Beside each sprung drive wheel of a floor scrubber, something must take the suspension spring's thrust and guide the upper ends of two sliding screws.

Measure x outward from the side frame's outer face, y from the axle's plane, and heights from the floor plate.
- The side frame is 4 mm plate at x = 0; an upright wall has its inner face at x = 61.
- Two upright gussets, 5 mm thick, reach up to height 46. Their outer faces are at y = ±44.
- The spring, 28 mm outside, pushes up at x = 43, y = 0 with 380 N. An M6 stud centres it.
- Guide screws of 12 mm run in flanged bushes at x = 43, y = ±27. The bushes are 14 mm outside and 5 mm long under the flange.
- Each guide can press sideways with 480 N.
- The surroundings are wet. 4,000 are needed a year.

The part closes the top of a box formed by frame, wall and two gussets, so a flat plate is enough: 61 × 88 mm, laser-cut from 5 mm S235, welded in and powder-coated.

The plate is weakest on the line through its three holes, where 88 − 14 − 14 − 6 = 54 mm of width remains. Taken as a strip between frame and wall only, it sees 380 × 43 × 18 / 61 = 4,800 N mm, or 21 MPa. The gussets lower that further. The 5 mm also gives the bushes their full length and the M6 stud its thread.

A 30 mm tab enters a slot in the side frame and sets the plate's height before welding. Welding heat would shift the guide holes, so the laser cuts these holes at 13 mm only. After welding they are bored and reamed to 14 mm, in line with those in the floor plate below.

CAD program (CadQuery, mm):

```python
"""Spring bridge. It takes the wheel's spring and the upper guide bushes.

x runs from the machine's middle and z from the ground: the side frame's outer face lies at x = 181, the floor plate's top at z = 115.
The holes are drawn at their finished size."""

import cadquery as cq

SIDES = (1, -1)  # behind the axle, then ahead of it
FLOOR_Z = 110
FLOOR_HALF = 250
PANEL_T = 5
FRAME_T = 4
FRAME_X = 177  # inner face of the side frames
FRAME_OUT = FRAME_X + FRAME_T
TAB = 30
GUARD_X = 247  # outer face of the splash walls
WHEEL_GUSSET_Y = 39
BLOCK_L = 52
BLOCK_Z = (64, FLOOR_Z - 1)
BLOCK_X = FLOOR_HALF - BLOCK_L / 2
DROOP = 12  # each wheel is sprung down by so much; the foot of an 8% ramp takes 10.3
GUIDE_Y = 27
GUIDE_L = 90
GUIDE_BUSH_D = 14
GUIDE_SUNK = 20
GUIDE_FOOT = BLOCK_Z[1] - GUIDE_SUNK
BRIDGE_TOP = GUIDE_FOOT + GUIDE_L - DROOP - 1

GUIDES = [(BLOCK_X, s * GUIDE_Y) for s in SIDES]

span = GUARD_X - PANEL_T - FRAME_OUT
level = cq.Workplane("XY", origin=(0, 0, BRIDGE_TOP - PANEL_T))

plate = level.center(FRAME_OUT + span / 2, 0).rect(span, 2 * (WHEEL_GUSSET_Y + PANEL_T)).extrude(PANEL_T)
tab = level.center(FRAME_OUT, 0).rect(2 * FRAME_T, TAB).extrude(PANEL_T)
holes = (
    level.pushPoints(GUIDES).circle(GUIDE_BUSH_D / 2)
    .pushPoints([(BLOCK_X, 0)]).circle(6 / 2)
    .extrude(PANEL_T)
)

result = plate.union(tab).cut(holes)
```
